We need the tub of a floor-mopping robot's water tank. With its separate top, whose ceiling is at z 75.7, it must hold 290 ml. The two join watertight at z 74.

Datum: floor under the robot's centre, x forward, z up, mm. The tub stands in a tray with its floor at z 57, front wall at x −77.5 and side walls at y ±129.1. Behind, it must stay within radius 170.8 up to z 64. Above that it passes over the rear shell and continues the robot's side, at radius 174.4.

A release button slides 2 mm along x in the middle of the rear. It is 30 wide, with a flange 35 wide and 1.5 thick whose front face rests at x −165 and which must not come out. Its lowest point is z 58.6. Its tongue, 12 wide and with its top at z 61.1, reaches out through the tub's rear to x −172 and catches under a lip of the rear shell, which holds the tank down. A spring behind it pushes with up to 3 N.

A rubber valve for an 8 mm hole in a 1.6 mm floor sits at (−143, −70). The robot turns and stops often with the tank half full.

The tub is shallow, so its plan has to fill the tray: 0.5 mm of play at front and sides, and radius 170.4 at the rear. Above z 64.3 it widens to the robot's side. With walls and floor of 1.6 mm, the inner plan averages about 18,400 mm². Over the 17.1 mm up to the ceiling that is 315 ml before fittings.

Injection-moulded ABS suits the thin walls and welds well to a top of the same plastic.

The button's recess is part of the rear wall. Side slots hold its flange, and a lip behind them keeps it from coming out. Below the band the recess leans by 3.5 degrees, so the mould's halves shut along it and no slide is needed.

Two upright baffles, 44 mm long and 1.5 thick, run fore and aft at y ±40. They slow the water's rush from side to side when the robot turns.

CAD program (CadQuery, mm):

```python
"""Tank."""

from math import radians, tan
import cadquery as cq

DRAFT = 0.6
SLOPE = tan(radians(DRAFT))
CORNER = 0.9
ROOT = 0.6
SHUT_OFF = 3.5  # the lean of steel that shuts on steel
RADIUS = 175
SKIRT = 16
TANK_FRONT = -78
TANK_HALF = 128.6
TANK_BOTTOM = 57
TANK_BAND = 64
TANK_SEAM = 74
TANK_WALL = 1.6
TRAY_R = 170.4
LATCH_HALF = 15
LATCH_BACK = -165
LATCH_TRAVEL = 2
VALVE = (-143, -70)
VALVE_D = 8


def block(x0, x1, half, z0, z1, draft=DRAFT, r=0):
    """A block drawn at z0 that narrows toward z1; r rounds its upright corners."""
    plan = cq.Sketch().rect(x1 - x0, 2 * half)
    if r:
        plan = plan.vertices().fillet(r).reset()
    return cq.Workplane("XY", origin=((x0 + x1) / 2, 0, z0)).placeSketch(plan).extrude(z1 - z0, taper=draft)


def ring(profile):
    """A profile of (radius, z) turned about an upright axis."""
    return cq.Workplane("XZ").polyline(profile).close().revolve(360, (0, 0, 0), (0, 1, 0))


def skin_r(z, depth=0.0):
    """The radius of the side wall, which leans in by its draft."""
    return RADIUS - depth - (z - SKIRT) * SLOPE


LATCH_WALL, LATCH_FLOOR, TANK_LEDGE = LATCH_BACK + LATCH_TRAVEL, TANK_BOTTOM + TANK_WALL - 0.2, TANK_BAND + 0.3
LATCH_SLOT_X = LATCH_BACK - 1.68


def tank_plan(inset=0.0):
    """The tank's front and sides; the rim cuts its back."""
    return block(-200, TANK_FRONT - inset, TANK_HALF - inset, TANK_SEAM, TANK_BOTTOM, r=5 - inset)


def latch_recess(z0, z1, grow=0.0):
    """The room for the latch, with the slot for its flange and for the gate on that flange's edge."""
    front, half = LATCH_WALL + 0.16 + grow, LATCH_HALF + 0.35 + grow
    return block(-230, front, half, z0, z1).union(block(LATCH_SLOT_X - grow, front, half + 3, z0, z1))


def latch_mouth():
    """A wedge that leans for a shut-off, and is as wide as the recess at the band's ledge."""
    flare = (TANK_SEAM - TANK_LEDGE) * (tan(radians(SHUT_OFF)) - SLOPE)
    return block(-230, LATCH_WALL + 0.16 + flare, LATCH_HALF + 0.35 + flare, TANK_SEAM, LATCH_FLOOR, SHUT_OFF)


def tank_rim(inset=0.0):
    band, low = skin_r(TANK_SEAM, inset), TRAY_R - inset
    step = TANK_LEDGE + inset
    return [(0, TANK_BOTTOM + inset), (low - 0.15, TANK_BOTTOM + inset), (low, step), (band - 0.12, step), (band, TANK_SEAM), (0, TANK_SEAM)]


def tank_body():
    return ring(tank_rim()).intersect(tank_plan()).faces("<Z").edges().fillet(CORNER + TANK_WALL)


def tank_room():
    """The hollow of the tank, which leaves a wall round the latch's recess."""
    # The wall round the recess thickens toward the bottom
    latch = latch_recess(TANK_BOTTOM, TANK_SEAM, TANK_WALL + (TANK_SEAM - TANK_BOTTOM) * SLOPE)
    room = ring(tank_rim(TANK_WALL)).intersect(tank_plan(TANK_WALL).cut(latch))
    return room.faces("<Z").edges().fillet(CORNER)


def baffle(length, width, x, y):
    """An upright wall with a fillet round its root."""
    z = TANK_BOTTOM + TANK_WALL - ROOT / 20  # a root's fillet runs out just inside the floor
    floor = cq.Workplane("XY", origin=(x, y, z - 1)).box(length + 20, width + 20, 1, centered=(True, True, False))
    wall = cq.Workplane("XY", origin=(x, y, z)).rect(length, width).extrude(TANK_SEAM - z, taper=DRAFT)
    root = cq.selectors.BoxSelector(
        (x - length / 2 - 1, y - width / 2 - 1, z - 0.1),
        (x + length / 2 + 1, y + width / 2 + 1, z + 0.1),
        boundingbox=True,
    )
    return floor.union(wall).edges(root).fillet(ROOT).cut(floor)


def make_tank():
    tank = tank_body().cut(tank_room())
    # The latch's recess; under the band its mouth leans, for the mould's halves to shut along it
    slot = block(LATCH_SLOT_X, 0, 50, LATCH_FLOOR, TANK_SEAM, draft=0)
    tank = tank.cut(latch_recess(TANK_SEAM, LATCH_FLOOR).intersect(latch_mouth().union(slot)))
    # Baffles and the hole for the valve
    wall = baffle(44, 1.5, -120, 40)
    tank = tank.union(wall).union(wall.mirror("XZ"))
    valve = cq.Workplane("XY", origin=(*VALVE, TANK_BOTTOM)).circle(VALVE_D / 2).extrude(TANK_WALL)
    return tank.cut(valve)


result = make_tank()
```
